A wheel corner's bearing housing is bolted to the inside of a 5 mm aluminium 5052 hull wall. The wall alone is too thin, and welding leaves it uneven. Design the reinforcement between the two.

Measured from the wheel axis and the hull's middle plane:

- wall's inner face at 303 mm; the housing's flange, 164 mm in diameter, must seat at 297 mm, square to the axis
- the housing's 112 mm barrel passes through reinforcement and wall
- four M10 screws at ±56 mm along and ±44 mm up
- hull floor 114 mm below the axis, end wall 128 mm away
- load: the wheel tilts the housing with up to 0.51 kN m up and down and 0.39 kN m fore and aft
- the opposite wall's bore has to be in line
- 120 a year

A plain ring does this, laser-cut from 5052 so that it welds to the wall like for like.

It is 180 mm across, 8 mm wider all round than the flange, which keeps the weld at its edge clear of the seat. That also leaves 13 mm of metal outside the screw holes, and 24 mm of room to the floor.

Finished thickness is 6 mm, set by the flange's seat. The blank has 2 mm more, because the wall moves in welding. Once it is in the hull, the ring is faced true, bored to 112.05 mm and drilled 11 mm for the screws, in one set-up with the opposite side.

With the wall it makes 11 mm of bore for the barrel and 11 mm under the screws. Tilting loads the worst screw with 0.51 / 0.088 / 2 + 0.39 / 0.112 / 2 = 4.6 kN, which the ring spreads over the wall.

The model, in build123d:

```python
"""Wall boss, as finished in the hull. Z is the wheel axis, pointing outward; Z = 0 is the housing's seat, 297 mm from the hull's middle plane. X runs along the hull."""

from build123d import *

BOSS = 6
BOSS_D = 180
BARREL_D = 112
WALL_BORE = BARREL_D + 0.05
HOUSING_SCREWS = [(u * 56, v * 44) for u in (-1, 1) for v in (-1, 1)]
CLEAR = {3: 3.4, 4: 4.5, 5: 5.5, 6: 6.6, 8: 9, 10: 11, 12: 13}


def holes(points, d):
    with Locations(*points):
        Circle(d / 2, mode=Mode.SUBTRACT)


with BuildPart() as boss:
    with BuildSketch():
        Circle(BOSS_D / 2)
        holes([(0, 0)], WALL_BORE)
        holes(HOUSING_SCREWS, CLEAR[10])
    extrude(amount=BOSS)

result = boss.part
```
